The part covers the valve plate of a two-stage compressor and leads air to and from its six valves. Coordinates (x, y) lie on the joint face, in mm; z is height.

- Valves, 44 mm across: first-stage inlets (±25.5, 45), deliveries (±25.5, −5); second-stage inlet (24, −60), delivery (−24, −88). The part must press on their rims outside 38 mm.
- Six M10 bolts: (±56, 82), (±60, −34), (±48, −114), seated at z = 48.
- An unloader screws in above each inlet, M20 × 1.5, its sealing face at z = 48.
- First-stage air leaves downward through a 38 mm hole at (−119, −5), with M8 screws ±22 and ±34 from it.
- Ports at z = 24: intake G3/4 facing +y at x = 0; second stage G1/2 facing +x, in at y = −56, out at −93.
- Gauge port G1/8 into the first-stage delivery, facing −y at x = −78, z = 30; closed by a plug.
- Up to 5 bar in the first stage, 15 in the second, about 200 °C.
- 1,000 a year.

Four separate air rooms under one roof call for a casting: grey iron, sand-cast over a single core that forms all four. The joint face and the top are then milled.

The rooms are 38 mm wide over each valve, so the metal beyond presses on the rims. Between the two first-stage delivery valves the room narrows to 22 mm, which keeps most of their rims covered. They are 36 mm high, leaving a 12 mm roof for the unloaders' threads.

The first-stage delivery room runs on as a duct to the hole at x = −119, inside a rounded elbow on a 7 mm flange. The second stage's passages are drilled from the side, 14 mm in diameter. The outlet drilling passes the inlet room with almost 8 mm of iron between them.

Round columns carry the bolt load straight down from z = 48 to the joint. Ribs on the outside add cooling surface.

CAD program (FreeCAD, mm):

```python
"""Cylinder head."""

import math

import FreeCAD as App
import Part
from FreeCAD import Vector

M20_FINE = (20, 1.5, 18.5)
G1_8 = (9.73, 0.907, 8.8)
G1_2 = (20.96, 1.814, 19)
G3_4 = (26.44, 1.814, 24.5)
M8_CLEAR = 9
M10_CLEAR = 11
DRAFT = 2
DECK_OUTLINE = [(0, 102), (72, 98), (76, -44), (63, -131), (0, -135)]  # right half of block, plate and head
HEAD_BOLTS = [(side * x, y) for x, y in ((56, 82), (60, -34), (48, -114)) for side in (-1, 1)]
HEAD_H = 48
HEAD_FLANGE = 7
CHAMBER_H = 36
INLETS, DELIVERIES = [(-25.5, 45), (25.5, 45), (24, -60)], [(-25.5, -5), (25.5, -5), (-24, -88)]
PORT_D = 38
WAIST, FILTER_DUCT = 22, 30  # the head's rooms narrow between the valves, and leave it their rims to press on
EAR, EAR_SIZE, DUCT_W = (-119, -5), (64, 88), 52
EAR_SCREWS = [(EAR[0] + x, EAR[1] + y) for x in (-22, 22) for y in (-34, 34)]
PORT_Z, PORT_X, FILTER_PORT_Y, HIGH_IN_Y, HIGH_OUT_Y = 24, 70, 99, -56, -93
GAUGE_PORT = (-78, -32, 30)
FILTER_SEAT = (33, 3)
X, Y, Z = Vector(1, 0, 0), Vector(0, 1, 0), Vector(0, 0, 1)


def revolved(at, way, *outline):
    """A round body from its (radius, depth) outline, lying level along way."""
    at = Vector(*at)
    points = [at + Z * radius + way * depth for radius, depth in outline]
    return Part.Face(Part.makePolygon(points + points[:1])).revolve(at, way, 360)


def peg(at, way, d, length):
    return Part.makeCylinder(d / 2, length, Vector(*at), way)


def drilled(at, way, d, depth):
    """A blind hole that ends in the drill's point."""
    return revolved(at, way, (0, 0), (d / 2, 0), (d / 2, depth), (0, depth + 0.3 * d))


def tapped(at, way, thread, depth):
    """A blind thread, drilled three pitches deeper."""
    d, pitch, drill = thread
    floor = depth + 3 * pitch
    return revolved(at, way, (0, 0), (d / 2, 0), (d / 2, depth), (drill / 2, depth), (drill / 2, floor), (0, floor + 0.3 * drill))


def inset(height):
    """How far a drafted wall leans in over its height."""
    return height * math.tan(math.radians(DRAFT))


def drafted(outline, height):
    """The outline of a body's foot, extruded in one piece with draft.

    The outline runs counterclockwise and lists the start of each side with its centre, None for a straight side.
    """
    up, lean = Z * height, inset(height)

    def top_corner(point, before, after):
        """Where the sides before and after a corner end and start at the top, from their inward normals."""
        if before.cross(after).z < -1e-6:  # an inner corner, which the draft rounds
            return point + up + before * lean, point + up + after * lean
        top = point + up + (before + after) * (lean / (1 + before.dot(after)))
        return top, top

    sides = []
    for (start, centre), (end, _) in zip(outline, outline[1:] + outline[:1]):
        if centre is None:
            inward = Z.cross(end - start).normalize()
            sides.append((start, end, centre, inward, inward))
        else:
            sides.append((start, end, centre, (centre - start).normalize(), (centre - end).normalize()))

    foot, rim, walls = [], [], []
    for before, side, after in zip(sides[-1:] + sides[:-1], sides, sides[1:] + sides[:1]):
        start, end, centre, start_in, end_in = side
        top_start = top_corner(start, before[4], start_in)[1]
        top_end, next_start = top_corner(end, end_in, after[3])
        if centre is None:
            foot.append(Part.LineSegment(start, end).toShape())
            rim.append(Part.LineSegment(top_start, top_end).toShape())
            walls.append(Part.Face(Part.makePolygon([start, end, top_end, top_start, start])))
        else:
            a, b = start - centre, end - centre
            angle = math.degrees(math.atan2(b.y, b.x) - math.atan2(a.y, a.x)) % 360
            foot.append(Part.Vertex(start).revolve(centre, Z, angle))
            rim.append(Part.Vertex(top_start).revolve(centre, Z, angle))
            walls.append(Part.LineSegment(start, top_start).toShape().revolve(centre, Z, angle))
        if top_end.distanceToPoint(next_start) > 1e-6:
            angle = math.degrees(end_in.getAngle(after[3]))
            rim.append(Part.Vertex(top_end).revolve(end, Z * -1, angle))
            walls.append(Part.LineSegment(top_end, end).toShape().revolve(end, Z * -1, angle))

    caps = [Part.Face(Part.Wire(foot)), Part.Face(Part.Wire(rim))]
    solid = Part.Solid(Part.Shell(walls + caps))
    if solid.Volume < 0:
        solid.reverse()
    return solid


def rounded(corners):
    """The outline of a polygon from its (x, y, radius) corners."""
    outline = []
    for before, (x, y, radius), after in zip(corners[-1:] + corners[:-1], corners, corners[1:] + corners[:1]):
        corner = Vector(x, y, 0)
        if radius == 0:
            outline.append((corner, None))
            continue
        back = (Vector(before[0], before[1], 0) - corner).normalize()
        ahead = (Vector(after[0], after[1], 0) - corner).normalize()
        half = back.getAngle(ahead) / 2
        centre = corner + (back + ahead).normalize() * (radius / math.sin(half))
        reach = radius / math.tan(half)
        outline += [(corner + back * reach, centre), (corner + ahead * reach, None)]
    return outline


def pad(at, length, width, radius, height):
    """A drafted block with round corners, standing on z = 0."""
    corners = [(at[0] + i * length / 2, at[1] + j * width / 2, radius) for i, j in ((-1, -1), (1, -1), (1, 1), (-1, 1))]
    return drafted(rounded(corners), height)


def slot(start, end, y, width, height):
    """A drafted slot along x between the centres of its ends, standing on z = 0."""
    r = width / 2
    outline = [
        (Vector(start, y - r, 0), None),
        (Vector(end, y - r, 0), Vector(end, y, 0)),
        (Vector(end, y + r, 0), None),
        (Vector(start, y + r, 0), Vector(start, y, 0)),
    ]
    return drafted(outline, height)


def round_top(body, radius):
    """Fillets all edges of the top face."""
    return body.makeFillet(radius, [e for e in body.Edges if all(v.Z > 1 for v in e.Vertexes)])


def drafted_disc(at, d, height):
    return Part.makeCone(d / 2, d / 2 - inset(height), height, Vector(at[0], at[1], 0))


def mirrored(half):
    """A whole outline from its right half, which runs from the top of the middle line to its bottom."""
    return [(-x, y) for x, y in half] + half[-2:0:-1]


def deck_flange():
    """The flange of the joint face above the cylinders, with the ear for the intercooler."""
    corners = [(x, y, 14 if x else 0) for x, y in mirrored(DECK_OUTLINE)]
    (x1, y1, _), (x2, y2, _) = corners[1:3]
    left, right = EAR[0] - EAR_SIZE[0] / 2, EAR[0] + EAR_SIZE[0] / 2
    bottom, top = EAR[1] - EAR_SIZE[1] / 2, EAR[1] + EAR_SIZE[1] / 2
    neck_bottom, neck_top = EAR[1] - (DUCT_W + 10) / 2, EAR[1] + (DUCT_W + 10) / 2
    corners[2:2] = [
        (x1 + (x2 - x1) * (neck_top - y1) / (y2 - y1), neck_top, 0),
        (right, neck_top, 0),
        (right, top, 10),
        (left, top, 10),
        (left, bottom, 10),
        (right, bottom, 10),
        (right, neck_bottom, 0),
        (x1 + (x2 - x1) * (neck_bottom - y1) / (y2 - y1), neck_bottom, 0),
    ]
    return drafted(rounded(corners), HEAD_FLANGE)


DUCT_END = DELIVERIES[0][0] - PORT_D - 1


def head_body():
    """The outside as cast."""
    parts = [
        pad((0, 14), 112, 140, 10, HEAD_H),
        pad((0, -72), 98, 108, 16, HEAD_H),
        pad((0, FILTER_PORT_Y - 20), 54, 40, 8, HEAD_H),
        pad((PORT_X - 18, (HIGH_IN_Y + HIGH_OUT_Y) / 2), 36, 80, 4, HEAD_H - 6),  # pad of the second stage's ports
    ]
    for x, y in ((66, -65), (64, -78), (62, -91), (70, 31), (70, 44), (70, 57)):  # cooling ribs
        parts.append(pad((0, y), 2 * x, 7, 3, HEAD_H - 3))
    for x in (-24, -8, 8, 24):
        parts.append(pad((x, -112), 7, 42, 3, HEAD_H - 3))
    for x, y in HEAD_BOLTS:
        boss = drafted_disc((x, y), 26, HEAD_H)
        if x > 0:
            boss.rotate(Vector(x, y, 0), Z, 180)  # keeps the seam of the cone inside the body
        parts.append(boss)

    # leads the first stage's air out and down to the intercooler
    parts.append(round_top(slot(EAR[0], 0, EAR[1], DUCT_W, HEAD_H - 2), DUCT_W / 2 - 4))
    parts.append(pad((GAUGE_PORT[0] + 8, GAUGE_PORT[1] + 10), 36, 20, 4, GAUGE_PORT[2] + 10))
    return deck_flange().multiFuse(parts).removeSplitter()


def head_rooms():
    """The head's four air rooms: first inlet, first delivery with its duct, second inlet, second delivery."""
    duct = round_top(slot(EAR[0], DUCT_END, EAR[1], PORT_D, CHAMBER_H), 12)
    r, w = PORT_D / 2, WAIST / 2
    reach = math.sqrt(r**2 - w**2)  # from a valve's centre to where the waist meets its rim

    (x1, y), (x2, _) = INLETS[:2]
    left, right = Vector(x1, y, 0), Vector(x2, y, 0)
    side, end, corner = FILTER_DUCT / 2, y + 16 + 46 / 2, 8
    meet = y + math.sqrt(r**2 - (x2 - side) ** 2)
    inlet = drafted(
        [
            (Vector(x1 + reach, y - w, 0), None),
            (Vector(x2 - reach, y - w, 0), right),
            (Vector(side, meet, 0), None),
            (Vector(side, end - corner, 0), Vector(side - corner, end - corner, 0)),
            (Vector(side - corner, end, 0), None),
            (Vector(corner - side, end, 0), Vector(corner - side, end - corner, 0)),
            (Vector(-side, end - corner, 0), None),
            (Vector(-side, meet, 0), left),
        ],
        CHAMBER_H,
    )

    (x1, y), (x2, _) = DELIVERIES[:2]
    left, right = Vector(x1, y, 0), Vector(x2, y, 0)
    delivery = drafted(
        [
            (Vector(DUCT_END, y - w, 0), None),
            (Vector(x1 - reach, y - w, 0), left),
            (Vector(x1 + reach, y - w, 0), None),
            (Vector(x2 - reach, y - w, 0), right),
            (Vector(x2 - reach, y + w, 0), None),
            (Vector(x1 + reach, y + w, 0), left),
            (Vector(x1 - reach, y + w, 0), None),
            (Vector(DUCT_END, y + w, 0), Vector(DUCT_END, y, 0)),
        ],
        CHAMBER_H,
    )
    return [inlet, delivery.fuse(duct)] + [drafted_disc(at, PORT_D, CHAMBER_H) for at in (INLETS[2], DELIVERIES[2])]


HEAD_PORTS = [((0, FILTER_PORT_Y, PORT_Z), Y * -1, G3_4, 24), ((PORT_X, HIGH_IN_Y, PORT_Z), X * -1, G1_2, 17), ((PORT_X, HIGH_OUT_Y, PORT_Z), X * -1, G1_2, 17),
              (GAUGE_PORT, Y, G1_8, 20)]  # mouth, way in, thread, its depth
HEAD_PASSAGES = [((PORT_X, HIGH_IN_Y, PORT_Z), X * -1, 14, 40), ((PORT_X, HIGH_OUT_Y, PORT_Z), X * -1, 14, 88)]

head = head_body()
for room in head_rooms():
    head = head.cut(room)
for x, y in HEAD_BOLTS:
    head = head.cut(peg((x, y, 0), Z, M10_CLEAR, HEAD_H))
for x, y in EAR_SCREWS:
    head = head.cut(peg((x, y, 0), Z, M8_CLEAR, HEAD_FLANGE + 1))
for x, y in INLETS:
    head = head.cut(peg((x, y, CHAMBER_H - 1), Z, M20_FINE[0], HEAD_H))
for at, way, thread, depth in (HEAD_PORTS[0], HEAD_PORTS[3]):
    head = head.cut(peg(at, way, thread[0], depth))
head = head.cut(peg(*HEAD_PORTS[0][:2], *FILTER_SEAT))
for port in HEAD_PORTS[1:3]:
    head = head.cut(tapped(*port))
for passage in HEAD_PASSAGES:
    head = head.cut(drilled(*passage))

result = head.removeSplitter()
Part.show(result)
```
